- The hard inside of a mecanum wheel's small roller: it turns freely on a fixed steel pin and carries a soft tread.
- Pin: 1.5 mm in diameter.
- Hub: the roller sits between two faces 23.1 mm apart, square to the pin.
- Tread, moulded on afterwards: 21.8 mm long, centred, outer radius 4.4 mm in the middle and 3.05 at its ends. It must not creep along the core.
- Up to 23 N on one roller, when a hand leans on the car.
- No oil; dust and hair about.
- 108,000 a year, 36 in each car.

With no oil, the core must slide on steel by itself, and 108,000 a year must cost next to nothing. PP does both, and soft grades that bond to it are common.

The core is 22.6 mm long, which leaves 0.5 mm of end play. It stands 0.4 mm out of the tread at each end, so hard collars rub on the hub and not the soft tread.

The outside swells from radius 2.1 at the tread's ends to 2.6 in the middle. This locks the tread lengthwise in addition to the bond, and is also the draft for a mould parted at the swelling. At least 0.9 mm of depth is left for the tread.

The bore is formed by a pin from each half of the mould, so it tapers from 1.9 mm near the ends to 1.7 mm in the middle. The roller runs on that waist with 0.2 mm of play. The ends flare by 0.3 mm, so the steel pin finds its way in.

The part in CadQuery (millimetres):

```python
"""Roller core."""

import cadquery as cq

TREAD_L = 21.8
CORE_L = 22.6
CORE_END_R = 2.1
CORE_MID_R = 2.6  # the swelling locks the tread
ROLLER_BORE = (1.7, 1.9)  # in the middle and at the ends, for draft
LEAD_IN = 0.3

waist, mouth = (bore / 2 for bore in ROLLER_BORE)
core = (
    cq.Workplane("XZ")
    .polyline(
        [
            (CORE_MID_R, 0),
            (CORE_END_R, TREAD_L / 2),
            (CORE_END_R, CORE_L / 2),
            (mouth + LEAD_IN, CORE_L / 2),
            (mouth, CORE_L / 2 - LEAD_IN),
            (waist, 0),
        ]
    )
    .close()
    .revolve(360, (0, 0, 0), (0, 1, 0))
    .mirror("XY", union=True)
)

result = core
```
